Please design the hard grip for one handle of a pair of sheet-metal snips. It gives the hand a full section, keeps the thumb off the blades and lets the tool hang on a 5 mm peg.

The handle is a steel channel with a round back. From the blade pivot, x toward the hand:

| x | Outside width | Back at y | Open rim at y |
|---|---|---|---|
| 88 | 13.2 | 21.2 | 6.8 |
| 150 | 11.9 | 25.2 | about 15 |
| 195 (end) | 11.0 | 25.2 | about 19 |

Barbs about 3.5 mm long and 0.6 mm high start at x = 154.5, 166.5 and 178.5 on the back, square faces toward the blades. A soft pad 1.8 mm thick will be moulded onto the grip's back, flush with it. Nothing may pass y = 45, or y = 0 on the inner side. A hand squeezes with up to 400 N. Oil and outdoor use are normal. Quantity: 60,000 a year.

Oil, a snap fit and this quantity point to injection-moulded polypropylene. For outdoor use it must be a UV-stabilised grade, as plain polypropylene turns brittle in the sun. The grip is 19.5 mm thick at the front and 18.3 mm near the end, which leaves walls of 3 to 4 mm beside the channel.

The pocket follows the channel's taper, 0.04 mm tighter on each face, so the grip slides on easily and presses home only at the end. The handle bottoms at x = 195. Three windows across the back take the barbs, with 0.3 mm of play at the square faces. The pad later fills and covers them, on a core set 1.8 mm below the skin.

The thumb guard stands at x = 100.8 and reaches y = 40.4, about 14 mm above the back. A 9 × 2.2 mm slot from one side cores it, so that it doesn't sink. A collar rounds the mouth.

The hanging loop is 4 mm thick, on the inner side near the rear, clear of the palm. It leaves about 6 mm open for the peg and stays above y = 4.

The part in FreeCAD (millimetres):

```python
"""Loop grip."""

import math
import FreeCAD as App
import Part
from FreeCAD import Vector

TAIL_Z = 1.15  # z of the channel's middle as far as x = 66, ahead of the grip
CHANNEL_W = 14.4
WAIST, HANDLE_END, FORM_END, CROWN_Y = 88, 195, 200, 25.2  # the end bottoms in the grip
CHANNEL = [(12, 32, CHANNEL_W, TAIL_Z), (55, 23.5, CHANNEL_W, TAIL_Z), (66, 22.5, CHANNEL_W, TAIL_Z), (WAIST, 21.2, 13.2, 0),
           (150, CROWN_Y, 11.9, 0), (FORM_END, CROWN_Y, 10.9, 0)]  # tapers inside the grip
RIM = [(WAIST, 6.8, 0), (124, 13, 100), (FORM_END, 19.6, 0)]  # the channel's open edge inside the grip
BARB_X = (154, 166, 178)  # where the barbs' sloping axes start; the tops of their square faces lie 0.55 further on
BARB_R = 3.5
BARB_RAMP = 9
GRIP = [((96.6, 6.4), (90.9, 25.2), 19.5), ((110, 8.7), (106, 26.8), 19.5), ((123.5, 11), (121, 28.5), 19.5), ((137, 12.5), (136, 29.3), 19.4),
        ((151, 12.9), (151, 29), 19.2), ((165, 12.9), (166, 28.7), 18.9), ((179, 13.4), (181, 28.7), 18.6), ((192.5, 14.4), (196, 29.2), 18.3)]
GRIP_END = [GRIP[-1], ((194.8, 14.8), (198.2, 29.2), 18), ((197, 15.8), (200.2, 28.7), 16.7), ((198.6, 17.6), (201.5, 26.8), 12.9)]
SECTION = [[(0, 0), (0.015, 0.85), (0.05, 1), (0.45, 1)],  # Bezier quarters, in shares of the width and of half the thickness
           [(0.45, 1), (0.82, 1), (0.985, 0.62), (1, 0)]]
END_CROWN = 0.25
COLLAR = [(-1.6, -0.1), (-1.1, 0.8), (0, 1.2), (1.1, 0.8), (1.7, -0.3)]  # (along the grip, proud of it)
THUMB_GUARD = (100.8, 26.2, -1)
GUARD_REACH = 40.4
GUARD_ROOT = [(-2.5, 19, 11), (-0.3, 12.5, 10.6), (1.8, 8.2, 10.2), (5, 6.5, 9.8)]  # (above the back, length, thickness)
GUARD_TIP = [(2.4, 5.5, 9), (0.7, 5.1, 8), (0, 3.8, 6)]  # (below the tip, length, thickness)
GUARD_CORE = (9, 2.2)
LOOP_AT, LOOP_TILT, LOOP_T = (184.6, 10.9), 4, 4
LOOP, LOOP_HOLE = (16.2, 14, 4.2), (7.4, 6.8, 2.2)  # (length, width, corner radius)
LOOP_RIM = 3
PAD_T = 1.8
PAD = [(118.5, 32, 0), (136, 20.7, 22), (194, 20.7, 14), (206, 13, 0), (206, 32, 0)]
CORING = [(WAIST, 23.4, 7), (118, 25.3, 6), (140, 23.6, 4.4)]  # (x, y, width)
GRIP_TIGHT = 0.04
WINDOW, WINDOW_PLAY = (5.5, 0.9), 0.3  # (length, depth below the handle's crown); the pad fills them
POCKET_SLANT = 4.3  # the way a grip comes off its handle


def line(a, b):
    return Part.LineSegment(a, b).toShape()


def arc(a, b, c):
    return Part.Arc(a, b, c).toShape()


def smooth_loft(wires):
    return Part.makeLoft(wires, True, False, False, 8)


def ruled_loft(wires):
    return Part.makeLoft(wires, True, True)


def outline(corners, grow=0):
    """A closed outline with counterclockwise corners (x, y, radius), grown outward."""
    points = [Vector(x, y, 0) for x, y, _ in corners]
    normals = [(b - a).normalize().cross(Vector(0, 0, 1)) for a, b in zip(points, points[1:] + points[:1])]
    turns = []
    for i, point in enumerate(points):
        before, after = normals[i - 1], normals[i]
        mitre = (before + after) * (1 / (1 + before.dot(after)))
        radius = math.copysign(corners[i][2], before.cross(after).z)  # negative in a hollow corner
        if radius:
            centre = point - mitre * radius
            turns.append([centre + n * (radius + grow) for n in (before, Vector(mitre).normalize(), after)])
        else:
            turns.append([point + mitre * grow])
    edges = []
    for turn, following in zip(turns, turns[1:] + turns[:1]):
        if len(turn) == 3:
            edges.append(arc(*turn))
        edges.append(line(turn[-1], following[0]))
    return Part.Wire(edges)


def drafted(corners, height=12, angle=2):
    """An outline raised and sunk to a height, its sides leaning out from z = 0."""
    grow = height * math.tan(math.radians(angle))
    return ruled_loft([outline(corners, g).translated(Vector(0, 0, z)) for z, g in ((-height, grow), (0, 0), (height, grow))])


def channel(inset=0, open_to=-15):
    """All that lies within the handle's round back and its two walls, inset from their outside."""
    wires = []
    for x, back, width, z in CHANNEL:
        r, y = width / 2 - inset, back - width / 2
        a, b = Vector(x, y, z + r), Vector(x, open_to, z + r)
        c, d = Vector(x, open_to, z - r), Vector(x, y, z - r)
        wires.append(Part.Wire([line(a, b), line(b, c), line(c, d), arc(d, Vector(x, y + r, z), a)]))
    return ruled_loft(wires)


def section_quarters(inner, outer, thick, inset=0):
    """The Bezier points of a section's four quarters."""
    inner, outer = Vector(*inner), Vector(*outer)
    across = (outer - inner).normalize()
    start, span, half = inner + across * inset, (outer - inner).Length - 2 * inset, thick / 2 - inset
    return [[start + across * (span * s) + Vector(0, 0, way * half * z) for s, z in q] for way in (1, -1) for q in SECTION]


def grip_section(inner, outer, thick, inset=0):
    """A section across the grip: full on the open side of the channel, round on its back, with draft from z = 0."""
    quarters = section_quarters(inner, outer, thick, inset)
    edges = []
    for poles in (quarters[0], quarters[1], quarters[3][::-1], quarters[2][::-1]):  # out over the top, back underneath
        curve = Part.BezierCurve()
        curve.setPoles(poles)
        edges.append(curve.toShape())
    return Part.Wire(edges)


def collar_row(along, proud):
    inner, outer = Vector(*GRIP[0][0]), Vector(*GRIP[0][1])
    ahead = (outer - inner).normalize().cross(Vector(0, 0, 1)) * along
    return grip_section(inner + ahead, outer + ahead, GRIP[0][2], -proud)


def end_crown(row, inset):
    """A low point on the grip's last section."""
    base = Part.Face(grip_section(*row, inset))
    crown = base.CenterOfMass + Vector(END_CROWN, 0, 0)
    sides = []
    for quarter in section_quarters(*row, inset):
        # the rulings run through the crown, and are trimmed there
        poles = [[point, crown * 2 - point] for point in quarter]
        ruled = Part.BSplineSurface()
        ruled.buildFromPolesMultsKnots(poles, [4, 4], [2, 2], [0.0, 1.0], [0.0, 1.0], False, False, 3, 1)
        sides.append(ruled.toShape(0.0, 1.0, 0.0, 0.5))
    return Part.Solid(Part.Shell([base, *sides]))


def grip_loft(end, inset):
    """The grip's long body."""
    body, tail = ([grip_section(*row, inset) for row in rows] for rows in (GRIP, end))
    return smooth_loft(body).fuse(smooth_loft(tail)).fuse(end_crown(end[-1], inset))


def grip_pocket():
    """The room for the handle, a little tighter than the steel."""
    rim = Part.Face(outline([*RIM, (FORM_END, 30, 0), (WAIST, 30, 0)]))
    rim = rim.translated(Vector(0, GRIP_TIGHT, -10)).extrude(Vector(0, 0, 20))
    beyond = Part.makeBox(10, 80, 40, Vector(HANDLE_END, -40, -20))
    grooves = []
    for x, y, width in CORING:  # a groove over the handle's back thins the wall under the guard
        corners = [(y - 6, -width / 2, 2), (y, -width / 2, 2), (y, width / 2, 2), (y - 6, width / 2, 2)]
        groove = outline(corners)
        groove.Placement = App.Placement(Vector(x, 0, 0), App.Rotation(Vector(1, 1, 1), 120))  # x to y, y to z
        grooves.append(groove)
    return channel(GRIP_TIGHT).common(rim).cut(beyond).fuse(ruled_loft(grooves))


def windows():
    """Notches across the grip's back, under the pad, that break into the pocket over the barbs."""
    notches = []
    for barb in BARB_X:
        x = barb + BARB_R * math.sin(math.radians(BARB_RAMP)) - WINDOW_PLAY
        y = CROWN_Y - WINDOW[1]
        notches.append(drafted([(x, y, 0), (x + WINDOW[0], y, 0), (x + WINDOW[0], y + 8, 0), (x, y + 8, 0)]))
    return notches


def guard_place(guard, shape):
    """A guard stands square to the pocket, on the grip's back."""
    return shape.rotated(Vector(0, 0, 0), Vector(0, 0, 1), POCKET_SLANT).translated(Vector(guard[0], guard[1], 0))


def guard_core(guard):
    # the guard is cored from underneath
    length, width = GUARD_CORE
    low, high = width / 2 - 0.7, length - width / 2 - 0.7
    wires = []
    for z, r in ((8 * guard[2], width / 2), (-2 * guard[2], width / 2 - 10 * math.tan(math.radians(1.5)))):
        a, b, c, d = Vector(r, low, z), Vector(r, high, z), Vector(-r, high, z), Vector(-r, low, z)
        wires.append(Part.Wire([line(a, b), arc(b, Vector(0, high + r, z), c), line(c, d), arc(d, Vector(0, low - r, z), a)]))
    return guard_place(guard, ruled_loft(wires))


def thumb_guard(guard):
    tip = [(GUARD_REACH - guard[1] - down, length, thick) for down, length, thick in GUARD_TIP]
    wires = []
    for up, length, thick in GUARD_ROOT + tip:
        centre = Vector(0, up, 0)
        major, minor = Vector(length / 2, 0, 0), Vector(0, 0, thick / 2)
        if thick > length:
            major, minor = minor, major * -1
        wires.append(Part.Wire([Part.Ellipse(centre + major, centre + minor, centre).toShape()]))
    return guard_place(guard, smooth_loft(wires))


def loop_plate(length, width, radius, y=0):
    x, half = length / 2, width / 2
    corners = [(-x, y - half, radius), (x, y - half, radius), (x, y + half, radius), (-x, y + half, radius)]
    return Part.Face(outline(corners)).translated(Vector(0, 0, -LOOP_T / 2)).extrude(Vector(0, 0, LOOP_T))


def eye():
    hole = loop_plate(*LOOP_HOLE)
    loop = loop_plate(*LOOP, (LOOP[1] - LOOP_HOLE[1]) / 2 - LOOP_RIM).cut(hole)
    loop = loop.makeFillet(1, [edge for edge in loop.Edges if edge.BoundBox.ZLength < 0.1])
    return loop.rotated(Vector(0, 0, 0), Vector(0, 0, 1), LOOP_TILT).translated(Vector(*LOOP_AT, 0))


def grip_body(guard):
    """A grip without its hollows."""
    collar = smooth_loft([collar_row(*row) for row in COLLAR])
    return (
        grip_loft(GRIP_END, 0)
        .cut(drafted(PAD))
        .fuse(grip_loft(GRIP_END[:-1], PAD_T))  # what the pad lies on
        .fuse(collar)
        .fuse(thumb_guard(guard))
        .fuse(eye())
    )


grip = grip_body(THUMB_GUARD).cut(grip_pocket()).cut(guard_core(THUMB_GUARD))
for window in windows():
    grip = grip.cut(window)

result = grip.removeSplitter()
Part.show(result)
```
